- Four of these posts hold up the top of a wafer saw's upper frame, around the control electrics.
- Datum: top face of the lower side rail, on which each post stands.
- The top rail's underside is 283.5 mm above it. Both rails are 30 mm wide, with their side faces in line.
- Outer face: a 12 mm boss for a side panel's screw, 242 mm up.
- Front face of the rear pair only: a 12 mm boss that steadies a plate of switchgear, 228 mm up, and an earth tab, 190 mm up.
- Cables are tied round some of the posts.
- Worst load: somebody rolls the 513 kg machine by pushing at its top. Take 250 N sideways, 5% of its weight, shared by the four.
- Dry room air, 20 to 25 °C.
- Yearly need: 600.

Sawn square tube does this job without further work: 30 x 30 x 2 mm in S235, 283.5 mm long. The 30 mm width brings its faces in line with both rails, so the weld runs along flush edges and the side panel's boss stands on the same plane as those on the rest of the frame.

Each post takes 63 N of the push. With both ends welded, the bending moment is 63 × 283.5/2 = 8,900 N mm. On a section modulus of about 1,860 mm³ that is 5 MPa, and the top moves about 0.02 mm. The frame therefore needs no diagonal braces here, which would stand in the way of the electrics.

All four posts are the same. The walls stay undrilled, as the screws go into welded bosses, and the smooth outside suits cable ties. Powder coating follows the welding of the frame.

CAD program (OpenSCAD, mm):

```openscad
// Head post, upright along z. The origin is at its middle, 141.75 mm above the lower side rail's top face.

$fn = 96;

TOP_Z = 1455;
SHEET = 1.5;
FRAME_TOP = TOP_Z - SHEET;
UPPER_TUBE = 30;
UPPER_WALL = 2;
LOFT_Z = 1140;  // floor of the electrics behind the head
eps = 0.01;

module oblong(width, height, radius) {
    offset(r = radius)
        square([width - 2 * radius, height - 2 * radius], center = true);
}

module box_tube(length, width, wall) {
    difference() {
        linear_extrude(height = length, center = true)
            oblong(width, width, wall + 1);
        linear_extrude(height = length + 2 * eps, center = true)
            oblong(width - 2 * wall, width - 2 * wall, 1);
    }
}

box_tube(FRAME_TOP - UPPER_TUBE - LOFT_Z, UPPER_TUBE, UPPER_WALL);
```
